Design the plate under a football-playing humanoid's foot. The robot weighs 223 N and at times stands on one foot with everything on its toes; allow three times that for a stumble.

The datum is the ankle's centre line. On top sits a force sensor, 80 mm across, with four M4 threads in its underside on a 64 mm circle, at 45° to the foot's length. Below, six rubber pads of 20 mm diameter are bonded on, at these points (outward, forward or back): (-48, ±119), (48, ±119) and (89, ±81) mm. Nothing but the pads may touch the floor, 4 mm below the plate.

The ankles stand 170 mm apart and the feet mustn't touch, so stay within 75 mm on the inner side. Left and right feet are needed, 20 in all each year.

The pads set the outline: 260 mm long, 60 mm inward and 100 mm outward, with the outer corners cut off. Front and back are alike, so one piece serves both feet, turned by half a circle.

The plate is 5 mm thick and laser-cut into a lattice with 4 mm cross ribs. It stays solid round the sensor's screws and, but for 1 mm at the edge of the four end pads, under the pads. The weakest section is the first row of windows ahead of the sensor, where 40 mm of the width remain. Toe load bends it with 223 N x 0.075 m = 16.7 N m, or 100 MPa. Three times that is 300 MPa: 6061-T6 would yield at about 275, while 7075-T6 holds to about 500.

The sensor's screws come from below and are countersunk, so that only rubber meets the floor. There is a 44 mm hole in the centre. Outline and windows have their edges broken by milling, then the plate is anodised.

CAD program (CadQuery, mm):

```python
"""Sole."""

import math
import cadquery as cq


def polar(radius, angle):
    return radius * math.cos(math.radians(angle)), radius * math.sin(math.radians(angle))


def bolt_circle(d, count, start=0):
    return [polar(d / 2, start + k * 360 / count) for k in range(count)]


def grid(us, vs):
    return [(u, v) for u in us for v in vs]


def both(size):
    return -size, size


STOUT = 5
CLEAR = {2: 2.4, 2.5: 2.9, 3: 3.4, 4: 4.5, 5: 5.5}
SUNK_HEAD = 2.24  # ISO 10642: head over thread
SENSOR_BOTTOM = bolt_circle(64, 4, 45)
SOLE_LENGTH, SOLE_IN, SOLE_OUT, SOLE_CORNER = 260, 60, 100, 40
SOLE_COLUMNS, SOLE_PITCH, SOLE_RIB = (-38, 0, 38, 77), 14, 4

end, slot = SOLE_LENGTH / 2, SOLE_PITCH - SOLE_RIB
rows = lambda *numbers: [y for k in numbers for y in both((k + 0.5) * SOLE_PITCH)]


def windows(spots, length):
    return (
        cq.Workplane("XY", origin=(0, 0, -STOUT))
        .pushPoints(spots)
        .rect(length, slot)
        .extrude(2 * STOUT)
        .edges("|Z")
        .fillet(2.5)
    )


sole = (
    cq.Workplane("XY", origin=(0, 0, -STOUT / 2))
    .polyline([(-SOLE_IN, -end), (SOLE_OUT - SOLE_CORNER, -end), (SOLE_OUT, SOLE_CORNER - end), (SOLE_OUT, end - SOLE_CORNER),
               (SOLE_OUT - SOLE_CORNER, end), (-SOLE_IN, end)])
    .close()
    .extrude(STOUT)
    .edges("|Z")
    .fillet(8)
)

sole = (
    sole
    .cut(windows(grid(SOLE_COLUMNS[:3], rows(3, 4, 5)) + grid(SOLE_COLUMNS[3:], rows(3, 4)), 30))
    # the long ribs narrow toward toe and heel
    .cut(windows(grid(SOLE_COLUMNS[:3], rows(6, 7)) + grid((0,), rows(8)), 33))
    .cut(windows(grid((68,), rows(0, 1, 2)), 50))
    .cut(windows(grid((-47,), rows(0, 1, 2)) + grid(both(28), rows(8)) + grid((68,), rows(5, 6)), 13))
)

sole = sole.faces(">Z").workplane(origin=(0, 0, 0)).hole(44)
sole = (
    sole.faces("<Z")
    .workplane(origin=(0, 0, 0))
    .pushPoints(SENSOR_BOTTOM)
    .cskHole(CLEAR[4], SUNK_HEAD * 4, 90)
)

result = sole
```
